A humanoid's head needs its outer shell: 20 a year, for indoor use, lifted off upward for service.

Origin: on the neck's turning axis, level with its nodding axis, which lies 30 mm further ahead.

- The head turns 70° to either side, and nods 41° down and 35° up. The fixed collar's rim lies about 82 mm below the origin in front and 24 mm below it behind.
- Support: an upright plate with its face 19 mm right of the middle, and M4 threads 124 up, 24 ahead and 24 behind.
- Inside: a computer 100 long, 70 high and 30 wide, its middle 72 up; above it a loop of ten leads, 7 mm thick, which plug into its top.
- A 40 mm fan stands 86 behind, 146 up and 6 left of the middle, and blows out to the rear on two diagonal screws.
- Two side plates stand 7 mm proud, each on sixteen 4.2 mm tapping screws round a loop 154 long and 198 high.
- Thirty cords, 7 mm thick, curtain the neck. They are knotted into the collar, and into the helmet 45 up, in two bows that reach 82 ahead and 68 behind.

The shell has to hold a fan, a curtain of cords and 32 screws, all from inside a closed dome. Sintered PA12 allows such undercuts without tooling, and it is then painted.

The wall is 3 mm. An 8 mm web grows down from the roof to the support plate and takes the two M4 screws, so the helmet hangs from its crown. A window in the web lets the loop of leads through. Five of them lie over the 22 mm bar under the window, and a closed bar would catch them when the helmet is lifted. The bar therefore has a 30 mm gap between the two screws, which leaves almost 7 mm beside each screw's hole. The five leads lie 10 mm apart and take 47 mm, but strapped together at the top of their loop they make a bundle 19 mm thick, which passes through the gap. Before each lift, with the side plates off, these five must be strapped together, and the fan's lead must be unplugged. The cords' thirty upper knots must also be untied before each lift.

The hem rises from about 40 mm below the origin in front to over 30 mm above it behind. When the head looks up, the rear of the shell swings down, and a level hem would strike the collar. At full nod the chin reaches about 84 mm below the origin. Straight ahead it dips into the collar's mouth, but with the head turned aside it strikes the collar's flank, whose rim lies only about 50 mm below. The designer of the neck's controller is therefore asked to hold the nod to 25° whenever the head is turned; the full 41° is free only straight ahead.

Two 3 mm shelves with 7.2 mm holes hold the cords' knots. A duct with a 37 mm bore leads from the fan to five slots in the rear wall. Bosses 10 mm deep take the side plates' screws, and the openings between them lie hidden under those plates.

CAD program (CadQuery, mm):

```python
"""Helmet."""

import math
import cadquery as cq

CLEAR = {2: 2.4, 2.5: 2.9, 3: 3.4, 4: 4.5, 5: 5.5, 6: 6.6, 8: 9}
PILOT = {2.2: 1.7, 2.9: 2.3, 4.2: 3.3, 4.8: 3.8}
X = cq.Vector(1, 0, 0)
FAN = (40, 40, 10)
FAN_FEET = ((-16, -16), (16, 16))
NECK_WALL, NECK_FACE, HELMET_WEB = 6, -13, 8
HELMET_ROWS = ((-50, 0, 72, -113, 80, 2.6), (5, 0, 78, -116, 97, 2.6), (55, 0, 83, -123, 104, 2.6), (115, 0, 86, -129, 106, 2.6), (165, 0, 85, -126, 104, 2.6),
               (197, 0, 77, -114, 90, 2.5), (218, 0, 58, -90, 60, 2.3), (229, 0, 26, -52, 16, 2.1), (231, 0, 8, -30, -8, 2))
HELMET_HEM = ((-150, -42), (-90, -37, 60), (4, 5, 300), (130, 46), (130, -80), (-150, -80))
TEMPLE_WINDOW = ((-56, 50, 20), (24, 50, 20), (36, 150, 20), (-54, 140, 20))
TEMPLE_STUDS = ((34, 34), (44, 60), (54, 87), (61, 118), (55, 152), (36, 175), (9, 181), (-20, 177), (-48, 162), (-68, 142), (-84, 117),
                (-93, 90), (-91, 62), (-85, 35), (-78, 9), (-76, -17))
TEMPLE_RISE = 7
HELMET_SCREWS = ((-24, 124), (24, 124))
HEAD_FAN, HEAD_DUCT, HEAD_VENTS = (6, 86, 146), 37, ((-14, 9), (-7, 14), (0, 15), (7, 14), (14, 9))  # air comes in under the hem, and leaves at the back
STRAND = 7
STRAND_RINGS, STRAND_ANGLES, SHELF = ((-101, 46, -66, 46), (45, 63, -82, 68)), range(-70, 71, 10), 3
# For the loop of leads; through the gap below it they leave the web when the helmet is lifted
WEB_WINDOW = ((-15, 100), (15, 100), (15, 136, 3), (30, 136, 6), (42, 196, 12), (-36, 196, 12), (-24, 136, 6), (-15, 136, 3))


def along_x(corners, x0=-300, x1=300):
    """A prism through corners (y, z); a third number rounds that corner."""
    outline = cq.Workplane("YZ", origin=(x0, 0, 0))
    points = [cq.Vector(corner[0], corner[1], 0) for corner in corners]
    for i, (corner, p) in enumerate(zip(corners, points)):
        r = corner[2] if len(corner) > 2 else 0
        a, b = (points[i - 1] - p).normalized(), (points[(i + 1) % len(points)] - p).normalized()
        half = a.getAngle(b) / 2
        start, end = (p + way * (r / math.tan(half)) if r else p for way in (a, b))
        outline = outline.lineTo(start.x, start.y) if i else outline.moveTo(start.x, start.y)
        if r:
            middle = p + (a + b).normalized() * (r / math.sin(half) - r)
            outline = outline.threePointArc((middle.x, middle.y), (end.x, end.y))
    return outline.close().extrude(x1 - x0)


def evenly(rows, count):
    """Rows at even steps, on curves that pass through the given ones and never overshoot them."""
    steps = [math.hypot(b[0] - a[0], max(abs(v - u) for u, v in zip(a[1:5], b[1:5]))) for a, b in zip(rows, rows[1:])]
    rates = [[(v - u) / h for u, v in zip(a, b)] for a, b, h in zip(rows, rows[1:], steps)]
    slopes = [rates[0], *([2 * p * q / (p + q) if p * q > 0 else 0 for p, q in zip(a, b)] for a, b in zip(rates, rates[1:])), rates[-1]]
    out = []
    for i in range(count):
        s, k = i * sum(steps) / (count - 1), 0
        while k < len(steps) - 1 and s > steps[k]:
            s, k = s - steps[k], k + 1
        t, h = s / steps[k], steps[k]
        out.append([(1 + 2 * t) * (1 - t) ** 2 * a + t * (1 - t) ** 2 * h * p + t * t * (3 - 2 * t) * b + t * t * (t - 1) * h * q
                    for a, b, p, q in zip(rows[k], rows[k + 1], slopes[k], slopes[k + 1])])
    return out


def girth(z, x, half, front, rear, full):
    """The closed outline of one row, in a left and a right half."""
    points = []
    for k in range(24):
        c, s = -math.sin(k * math.pi / 12), math.cos(k * math.pi / 12)
        r = (abs(c) ** full + abs(s) ** full) ** (-1 / full)
        points.append(cq.Vector(x + half * r * c, (front + rear) / 2 + (rear - front) / 2 * r * s, z))
    return cq.Wire.assembleEdges([
        cq.Edge.makeSpline(side, tangents=[X * (way * abs(side[1].x - x)), X * (-way * abs(side[-2].x - x))], parameters=list(range(13)), scale=False)
        for side, way in ((points[:13], -1), (points[12:] + points[:1], 1))])


def skin(rows, under=0, count=14):
    """The smooth solid through the rows, or the one that lies so far under its surface."""
    rows, sections = evenly(rows, count), []
    for k, (z, x, half, front, rear, full) in enumerate(rows):
        a, b = rows[max(k - 1, 0)], rows[min(k + 1, count - 1)]
        slopes = [way * (b[i] - a[i]) / (b[0] - a[0]) for i, way in ((2, 1), (3, -1), (4, 1))]
        rise = under * math.sin(math.atan(sum(slopes) / 3))
        grow = [slope * rise - under * math.hypot(1, slope) for slope in slopes]
        sections.append(girth(z + rise, x, half + grow[0], front - grow[1], rear + grow[2], full))
    return cq.Workplane(obj=cq.Solid.makeLoft(sections))


def strand_points(ring):
    """About the head's frame, at the front and at the rear."""
    z, half, front, rear = ring
    return [(1.05 * half * math.sin(a), (front + rear) / 2 + way * (rear - front) / 2 * math.cos(a) ** 0.7) for way in (-1, 1) for a in map(math.radians, STRAND_ANGLES)]


def strand_shelves(ring):
    """Both reach from the strands' holes out to the wall."""
    points, shelves = strand_points(ring), []
    for row, way in ((points[:len(STRAND_ANGLES)], -1), (points[len(STRAND_ANGLES):], 1)):
        edge = [(0.86 * u, v - way * STRAND) for u, v in row[::2]]
        corners = [*edge, (99, edge[-1][1]), (99, way * 150), (-99, way * 150), (-99, edge[0][1])]
        shelves.append(cq.Workplane("XY", origin=(0, 0, ring[0] - SHELF)).polyline(corners).close()
                       .pushPoints(row).circle(STRAND / 2 + 0.1).extrude(SHELF))
    return shelves


def temple_studs():
    """Planes above the skin, with z pointing out of it."""
    raised = skin(HELMET_ROWS, -TEMPLE_RISE, 18)
    side, planes = raised.faces(">X").val(), []
    for y, z in TEMPLE_STUDS:
        line = cq.Edge.makeLine(cq.Vector(200, y, z), cq.Vector(0, y, z)).intersect(raised.val())
        point = max((vertex.Center() for vertex in line.Vertices()), key=lambda p: p.x)
        planes.append(cq.Plane(point, normal=side.normalAt(point)))
    return planes


def stud_bosses(body, places, d, depth, reach):
    """In the inner piece: a boss with a pilot hole."""
    bosses, holes = cq.Workplane(), cq.Workplane()
    for place in places:
        bosses.add(cq.Workplane(place).workplane(offset=-reach).circle(1.1 * d).extrude(reach - depth))
        pilot = cq.Workplane(place).circle(PILOT[d] / 2).extrude(-reach - 1)
        holes.add(cq.Workplane(place).circle(1.2 * d).extrude(-depth).union(pilot))
    return body.union(bosses).cut(holes)


x = NECK_FACE - NECK_WALL
web = (
    along_x(((-38, 114, 6), (44, 114, 6), (70, 240), (-90, 240)), x - HELMET_WEB, x)
    .cut(along_x(WEB_WINDOW, x - HELMET_WEB, x))
    .cut(cq.Workplane("YZ", origin=(x - HELMET_WEB, 0, 0)).pushPoints(HELMET_SCREWS).circle(CLEAR[4] / 2).extrude(HELMET_WEB))
)
fan = cq.Workplane("XZ", origin=HEAD_FAN)
duct = (
    fan.rect(FAN[0] + 2, FAN[1] + 2).extrude(-30)
    .edges("|Y").fillet(4)
    .cut(cq.Workplane("XZ", origin=HEAD_FAN).circle(HEAD_DUCT / 2).extrude(-30))
    .cut(cq.Workplane("XZ", origin=HEAD_FAN).pushPoints(FAN_FEET).circle(PILOT[2.9] / 2).extrude(-8))
)

hollow = skin(HELMET_ROWS, 3, 18)
for shelf in strand_shelves(STRAND_RINGS[1]):
    hollow = hollow.cut(shelf)
half_space = (
    cq.Workplane("XY", origin=(0, -200, -99)).box(150, 400, 399, centered=False)
    .cut(along_x(HELMET_HEM))
    .cut(along_x(TEMPLE_WINDOW, 50, 160))
)
helmet = skin(HELMET_ROWS, 0, 18).cut(hollow).intersect(half_space)
helmet = stud_bosses(helmet, temple_studs(), 4.2, TEMPLE_RISE - 0.2, TEMPLE_RISE + 10)
helmet = helmet.mirror("YZ", union=True)

inside = skin(HELMET_ROWS, 1.5, 18)
for piece in (web, duct):
    helmet = helmet.union(piece.intersect(inside))
for v, half in HEAD_VENTS:
    helmet = helmet.cut(cq.Workplane("XZ", origin=HEAD_FAN).center(0, v).slot2D(2 * half + 4, 4).extrude(-30))

result = helmet
```
